The thumb of a prosthetic hand has a frame with two thin cheeks, 1.4 mm thick and 12.4 mm apart, that stand free at their upper end, where the thumb's tip is hinged. A part is wanted that ties them together there, so that a 50 N lean on the nail can't spread them, and that fills the gap below the hinge. From the frame's datum, y points to the nail and z along the thumb, in mm. The hinge is at y −6.2, z 65.8, and the tip's rounded ears swing round it with a radius of 3.3. A motor ends below at z 56.7. A sleeve closes the pad side at y −10.8, and a moving link needs everything beyond y 1. Build 500 a year.

A solid block does both jobs. I mill it from 6061, since the loads are small, to the full 12.4 mm between the cheeks, so tightening the screws doesn't bend them.

Its section fills the corner that the neighbours leave. The foot is at z 57.1, 0.4 above the motor, and the pad side at y −10.5, 0.3 inside the sleeve. The top is hollowed to a radius of 3.5 round the hinge, which gives the tip's ears 0.2 to swing in and leaves only a slit there. The hollow is just 2 mm wide; beyond it the top runs straight, and at the pad side the gap opens to 1.7, into which the tip comes down as it bends. Toward the nail it ends at y −2.7, well short of the link.

One M1.6 screw enters from each cheek. I set them out of line, at y −4.2, z 60.5 on one side and y −7.2, z 58.6 on the other. Two screws on one axis would let the block turn about them and rub on the hinge; offset by 3.6 mm, they hold it still. The whole outline and both threads are reached from the two ends.

The model, in CadQuery:

```python
"""Cheek spacer. Ties the free ends of the frame's cheeks, and shuts the gap under the tip's hinge."""

import math
import cadquery as cq

PITCH = {1.6: 0.35, 2: 0.4, 2.5: 0.45, 3: 0.5, 4: 0.7, 6: 0.5, 8: 0.75}
THREAD_DEPTH = {1.6: 3.6, 2: 4.2, 2.5: 5.6, 3: 7.6}  # blind threads
SEAM = 0.1  # half the gap to the tip's ears
TIP_HINGE = (-6.2, 65.8)
FRAME_IN = 6.2
TIP_EAR_R = 3.3
SPACER_SCREWS, SPACER_BOSS, SPACER_Z = {-1: (-4.2, 60.5), 1: (-7.2, 58.6)}, 1.5, (57.1, 63.2)  # by side


def tap(way, at, d, depth):
    """A blind thread, with its core hole two pitches deeper; the core ends in the drill's point."""
    core = d - PITCH[d]
    end = depth + 2 * PITCH[d]
    section = [(0, 0), (0, d / 2), (depth, d / 2), (depth, core / 2), (end, core / 2), (end + 0.3 * core, 0)]
    return (
        cq.Workplane("XY", origin=(way * FRAME_IN, *at))
        .polyline([(-way * t, r) for t, r in section])
        .close()
        .revolve(360, (0, 0), (1, 0))
    )


(y, z), (low, high), pad = SPACER_SCREWS[-1], SPACER_Z, TIP_HINGE[0] - TIP_EAR_R - 1

# the top runs from the boss, as its tangent, to the pad's upper corner
heading = math.atan2(high - z, pad - y) + math.asin(SPACER_BOSS / math.hypot(pad - y, high - z))
touch = (y + SPACER_BOSS * math.sin(heading), z - SPACER_BOSS * math.cos(heading))

spacer = (
    cq.Workplane("YZ")
    .moveTo(pad, low)
    .lineTo(y + SPACER_BOSS, low)
    .lineTo(y + SPACER_BOSS, z)
    .tangentArcPoint(touch, relative=False)
    .lineTo(pad, high)
    .close()
    .extrude(FRAME_IN, both=True)
)
ears = cq.Workplane("YZ").moveTo(*TIP_HINGE).circle(TIP_EAR_R + 2 * SEAM).extrude(FRAME_IN + 1, both=True)
spacer = spacer.cut(ears)
for way, at in SPACER_SCREWS.items():
    spacer = spacer.cut(tap(way, at, 1.6, THREAD_DEPTH[1.6]))

result = spacer
```
